An upright parts the left column of a switchgear cabinet from its main doorway. It stands between sill and transom, 1,505 mm apart. Sizes are from its lower end, centre line and front face.

- The left cover's edge lands on its front 4 mm left of centre, the main door's 2 mm right.
- The contactor comes out 23 mm right of centre.
- M5 screws from behind hold the cover, 12 mm left, at 40, 460 and 880 mm.
- Two cam locks hook into it. Their 20 mm wide tongues reach 58 mm and lie 4 to 7 mm deep. One turns about a point 52 mm right, 850 up, and enters from above; the other 71 mm left, 1,338 up, from below.
- A catch's 10 x 4 mm prong slides through, 2 mm right, 1,014 up.
- Arc pressure pulls the right lock forward with 280 N.
- 400 a year.

The mullion needs a flat front for two edges and side walls for two lock tongues, which is a channel open to the rear. I use steel, 40 x 20 x 3 mm, sawn, milled and drilled, and powder coated with the welded frame. Half its width is 20 mm, so the contactor passes.

Each tongue gets a slot 72 x 5 mm in its flange. The right tongue meets the flange 32 mm from its axis, so it first crosses about √(58² - 32²) = 48 mm above that axis and ends 10 mm below. The slot reaches from 56 above to 16 below. It lies near the section's neutral axis and so costs almost no strength.

The prong's diagonal is 10.8 mm, so a drilled 11 mm hole guides it.

If the ends merely rested, the arc's pull would give 280 x 850 x 655/1,505 = 104 N m. On 577 mm³ that is 180 MPa, under the steel's 235.

CAD program (build123d, mm):

```python
"""Lower mullion."""

from build123d import *

BLOCK = (92, 100, 100)
FOOT = BLOCK[2]
ANGLE, ANGLE_T = 50, 4
MULLION_X, MULLION_W, MULLION_D = 360, 40, 20
TRANSOM_Z = 1655
RAIL_T = 3
PAN = 25
COVER_SCREW_X = (40, 348)
COVER_SCREW_Z = (190, 610, 1030)
MAIN_LOCK = (412, 1000)
CONTROL_LOCK = (289, 1488)
LOCK_GRIP, TONGUE_SLOT, TONGUE_SLOT_W = PAN + ANGLE_T, 72, 5
CATCH_AT = (362, 1164)
PRONG_HOLE = 11
CLEAR = {3: 3.4, 4: 4.5, 5: 5.5, 6: 6.6, 8: 9, 10: 11, 12: 13.5}
ADD, CUT = Mode.ADD, Mode.SUBTRACT
ORIGIN = [(0, 0)]
SKETCH_PLANES = {"x": (Plane.YZ, Vector(1, 0, 0)), "y": (Plane.XZ, Vector(0, 1, 0)), "z": (Plane.XY, Vector(0, 0, 1))}


def extent(span):
    return span[1] - span[0]


def shifted(spots, by):
    return [(u + by[0], v + by[1]) for u, v in spots]


def outline(*corners):
    """A sketch through (u, v) corners; a third number rounds that corner."""
    with BuildSketch() as sketch:
        Polygon(*[corner[:2] for corner in corners], align=None)
        for radius in sorted({corner[2] for corner in corners if corner[2:] and corner[2]}):
            spots = [Vector(corner[:2]) for corner in corners if corner[2:] == (radius,)]
            fillet([v for v in sketch.vertices() if any((Vector(v) - spot).length < 1e-4 for spot in spots)], radius)
    return sketch.sketch


def slots(length, width, spots, angle=0):
    with BuildSketch() as sketch:
        with Locations(*spots):
            SlotOverall(length, width, rotation=angle)
    return sketch.sketch


def prism(sketch, axis, span, mode=ADD):
    """Extrudes a sketch along an axis; its (u, v) are (y, z), (x, z) or (x, y)."""
    plane, way = SKETCH_PLANES[axis]
    extrude((Pos(way * min(span)) * plane.location * sketch).faces(), abs(extent(span)), dir=way, mode=mode)


def rounds(d, axis, span, spots=ORIGIN, mode=ADD):
    middle = sum(span) / 2
    with Locations(*[{"x": (middle, u, v), "y": (u, middle, v), "z": (u, v, middle)}[axis] for u, v in spots]):
        Cylinder(d / 2, abs(extent(span)), rotation={"x": (0, 90, 0), "y": (90, 0, 0), "z": (0, 0, 0)}[axis], mode=mode)


def holes(d, axis, span, spots=ORIGIN):
    rounds(d, axis, span, spots, CUT)


def channel_section(width, deep, t=RAIL_T):
    w = width / 2
    return outline((-w, 0), (w, 0), (w, deep), (w - t, deep), (w - t, t), (t - w, t), (t - w, deep), (-w, deep))


SLOT_Y, SLOT_LEAD = LOCK_GRIP - PAN + 2, 20
LOWER_SLOTS = {1: MAIN_LOCK[1] + SLOT_LEAD - FOOT - ANGLE, -1: CONTROL_LOCK[1] - SLOT_LEAD - FOOT - ANGLE}


def tongue_slot(side, z):
    prism(slots(TONGUE_SLOT, TONGUE_SLOT_W, [(SLOT_Y, z)], 90), "x", (0, side * MULLION_W), CUT)


with BuildPart() as part:
    prism(channel_section(MULLION_W, MULLION_D), "z", (0, TRANSOM_Z - FOOT - ANGLE))
    holes(CLEAR[5], "y", (0, RAIL_T), [(COVER_SCREW_X[1] - MULLION_X, z - FOOT - ANGLE) for z in COVER_SCREW_Z])
    for side, z in LOWER_SLOTS.items():
        tongue_slot(side, z)
    holes(PRONG_HOLE, "y", (0, RAIL_T), shifted([CATCH_AT], (-MULLION_X, -FOOT - ANGLE)))

result = part.part
```
